Pencils and pens stand in this plate, the top of a lift-out holder in a desk tray. Measure back from the tray divider's front face and down from the rim, with which the plate is level.

- Two side boards carry it: 5 mm thick, outer faces 48 apart, from 5.5 to 96 back, top edges 16 down. Their grain runs front to back.
- Notches 49 wide and 4.5 deep cross the divider (0 to 5 back) and the back wall (96.5 to 101.5). The plate should fill them visibly but lie loose.
- The tray's floor, where pencils stop, is 42 down.

It takes at least eight pencils of 7 to 8 mm and three pens up to 13 mm. A 7 mm pencil or an 8 mm pen alone should lean 12 to 20 degrees. A hand may press on it with 100 N. Rooms are heated, and humidity varies. Yearly need: 500.

Lean follows from hole and thickness: d/cos θ + t tan θ = D. Pens in 13.5 mm holes need 18 mm of wood to lean 16 degrees. Pencils in 10 mm holes would lean only 9 degrees there, so the plate is hollowed to 10 mm under them: 15 where the foot is free.

There are nine small holes and four large ones, with at least 3.5 mm between neighbours. The plate is solid cherry, sawn, drilled from above and routed below. Its grain follows the side boards, so the glue is not sheared as it moves.

Rebates 2 mm deep seat the sides. The ends thin to 4 mm lips, loose in the notches. A 1.5 mm web would remain between the front rebate and the first holes, so the 4 mm thickness continues to their centres.

In the middle, 100 N × 38 / 4 on 250 mm³ between small holes gives 3.8 MPa across the grain. Cherry bears 3.9, so this needs a test.

The model, in CadQuery:

```python
"""Pencil plate. y runs back from the divider's front face, z up from the plate's underside; the rim is at z = PLATE."""

import cadquery as cq

WIDTH = 198
BOARD = 5  # walls and dividers
EASE = 1  # the plate's top edges, which a hand meets
HOLDER_PLAY = 0.5
PLATE_LIP, PLATE_WIDTH, PLATE_LENGTH = 4, 48, (WIDTH + BOARD) / 2
PLATE = 18  # guides a pen in the large holes
PENCIL_GUIDE = 10  # at the small holes, so that a pencil leans about 15 degrees
HOLLOW_LENGTH, HOLLOW_CORNER = 52, 4  # under the small holes
END_REBATE, SIDE_REBATE = BOARD + HOLDER_PLAY, 2
PENCIL_HOLE, PENCIL_PITCH, PENCIL_GRID, PENCIL_Y = 10, (13.5, 16), (3, 3), 28  # y: from the plate's front edge
PEN_HOLE, PEN_PITCH, PEN_GRID, PEN_Y = 13.5, (21, 17), (2, 2), 72
RELIEF_LENGTH = PENCIL_Y - PENCIL_PITCH[1]  # under the front lip, so that no thin web stands before the holes
UPRIGHT = (True, False, False)

plate = (
    cq.Workplane("XY")
    .box(PLATE_WIDTH, PLATE_LENGTH, PLATE, centered=UPRIGHT)
    .faces(">Z")
    .edges()
    .fillet(EASE)
)

end_rebates = (
    cq.Workplane("XY")
    .pushPoints([(0, 0), (0, PLATE_LENGTH - END_REBATE)])
    .box(PLATE_WIDTH, END_REBATE, PLATE - PLATE_LIP, centered=UPRIGHT)
)
side_rebates = (
    cq.Workplane("XY")
    .pushPoints([(-(PLATE_WIDTH - BOARD) / 2, 0), ((PLATE_WIDTH - BOARD) / 2, 0)])
    .box(BOARD, PLATE_LENGTH, SIDE_REBATE, centered=UPRIGHT)
)
plate = plate.cut(end_rebates).cut(side_rebates)

for length, left in ((HOLLOW_LENGTH, PENCIL_GUIDE), (RELIEF_LENGTH, PLATE_LIP)):
    hollow = (
        cq.Workplane("XY")
        .rect(PLATE_WIDTH - 2 * BOARD, 2 * length)
        .extrude(PLATE - left)
        .edges("|Z")
        .fillet(HOLLOW_CORNER)
    )
    plate = plate.cut(hollow)

plate = (
    plate.faces(">Z")
    .workplane(origin=(0, PENCIL_Y, PLATE))
    .rarray(*PENCIL_PITCH, *PENCIL_GRID)
    .hole(PENCIL_HOLE)
    .faces(">Z")
    .workplane(origin=(0, PEN_Y, PLATE))
    .rarray(*PEN_PITCH, *PEN_GRID)
    .hole(PEN_HOLE)
)

result = plate
```
